If control fails, a lug on the robot's turning column must run into something solid. This part backs the two buffers that it meets. Datum: the upright axis and the top of the reducer's flange, with x through the middle of the part. The flange is 221 mm across; a 176 mm body rises from it. Free for you on its 204 mm circle are M10 screw holes at 0, ±22.5° and ±45°, and reamed 10 mm holes at ±33.75°. The buffers are 50 mm thick and 80 long, with M10 x 12 studs. Their middles lie at radius 143, ±37°, 14.5 mm up, and they point along the lug's path. The drive pushes with 17 kN; a crash brings about 600 J. The column turns 41 mm above the flange. Stay within radius 175: cables that hang from the column sweep past at 177. One per robot, 300 a year.

Each buffer needs a flat steel face square to its axis, so the block is a wedge whose flanks are the buffers' end planes. It reaches out to radius 174, but its corners are rounded by 3 mm, so the flat ends 3 mm short of the buffers' outer edges. About 2% of each buffer's end goes unbacked there, which does no harm. Outside the flange it hangs 10 mm below the flange's top, which makes the face 49 mm high behind a 50 mm buffer. Its top at 39 mm leaves 2 mm under the column.

Wings to ±53° at radius 113 bring in all five screws. Their heads sink into counterbores and clamp 20 mm of steel. Two reamed 10 mm holes run right through for pins, so a sideways blow does not rely on the screws' friction. The inner edge clears the reducer's body by 1.5 mm.

S235 is tough and easy to cut. The outline is flame-cut, then flanks, step and seats are milled. The M10 stud threads are 15 mm deep for 12 mm studs.

The model, in CadQuery:

```python
"""A1 stop block."""

import math
import cadquery as cq

A1_RANGE = (-114, 114)
UP = (0, 0, 1)
PITCH = {3: 0.5, 4: 0.7, 5: 0.8, 6: 1, 8: 1.25, 10: 1.5, 12: 1.75, 16: 2, 20: 2.5, 40: 1.5}
CLEAR = {3: 3.4, 4: 4.5, 5: 5.5, 6: 6.6, 8: 9, 10: 11, 12: 13.5, 20: 22}
HEAD_D = {3: 5.5, 4: 7, 5: 8.5, 6: 10, 8: 13, 10: 16, 12: 18}
DRILL_POINT = 140


def polar(r, angle):
    return r * math.cos(math.radians(angle)), r * math.sin(math.radians(angle))


def around(d, angles):
    """Points on a pitch circle d."""
    return [polar(d / 2, a) for a in angles]


def spaced(count, first=0):
    return [first + 360 * k / count for k in range(count)]


body_d, case_pcd, case_screw = 176, 204, 10
CASE_ANGLES = spaced(16)
buffer_d, buffer_length, stud, stud_l = 50, 80, 10, 12
thick, drop, rim_r, wing = 39, 10, 113, 53
screws, screw_seat, dowel_d = range(6, 11), 20, 10
r, height, lug = 143, 14.5, 27
STOP_DOWEL_ANGLE = 1.5 * CASE_ANGLES[1]
OVERRUN = 2

# From the block's middle to a buffer's.
stop_angle = 180 - (A1_RANGE[1] - A1_RANGE[0]) / 2 - OVERRUN - lug


def stop_outline():
    """A ring sector on the flange, with a lug whose flanks are the ends of the two buffers."""
    half = buffer_length / 2
    inner_r = body_d / 2 + 1.5
    outer_r = math.hypot(r + buffer_d / 2 + 1, half)
    root = stop_angle - math.degrees(math.asin(half / rim_r))
    tip = stop_angle - math.degrees(math.asin(half / outer_r))
    middle = (wing + root) / 2
    return (
        cq.Workplane("XY", origin=(0, 0, -drop))
        .moveTo(*polar(inner_r, -wing))
        .threePointArc((inner_r, 0), polar(inner_r, wing))
        .lineTo(*polar(rim_r, wing))
        .threePointArc(polar(rim_r, middle), polar(rim_r, root))
        .lineTo(*polar(outer_r, tip))
        .threePointArc((outer_r, 0), polar(outer_r, -tip))
        .lineTo(*polar(rim_r, -root))
        .threePointArc(polar(rim_r, -middle), polar(rim_r, -wing))
        .close()
    )


def buffer_hole():
    """The tapped blind hole for the stud of the buffer on the +y side."""
    d, depth = stud - PITCH[stud], stud_l + 3
    drilled = depth + 3 * PITCH[stud]
    point = d / 2 / math.tan(math.radians(DRILL_POINT / 2))
    return (
        cq.Workplane(cq.Plane(origin=(0, 0, height), xDir=(*polar(1, stop_angle), 0), normal=UP))
        .center(r, -buffer_length / 2)
        .polyline([
            (0, 0),
            (stud / 2, 0),
            (stud / 2, -depth),
            (d / 2, -depth),
            (d / 2, -drilled),
            (0, -drilled - point),
        ])
        .close()
        .revolve(360, (0, 0), (0, 1))
    )


# The block lies on the reducer's flange, about +x.
block = stop_outline().extrude(drop + thick).edges("|Z").fillet(3)
block = block.cut(cq.Workplane("XY").circle(rim_r + 1).extrude(-drop))

# case screws
block = (
    block.faces(">Z").workplane(origin=(0, 0, 0))
    .pushPoints(around(case_pcd, [CASE_ANGLES[k] - 180 for k in screws]))
    .cboreHole(CLEAR[case_screw], HEAD_D[case_screw] + 1, thick - screw_seat)
)

# dowels
block = (
    block.faces(">Z").workplane(origin=(0, 0, 0))
    .pushPoints(around(case_pcd, (-STOP_DOWEL_ANGLE, STOP_DOWEL_ANGLE)))
    .hole(dowel_d)
)

# buffer
stud_hole = buffer_hole()
result = block.cut(stud_hole).cut(stud_hole.mirror("XZ"))
```
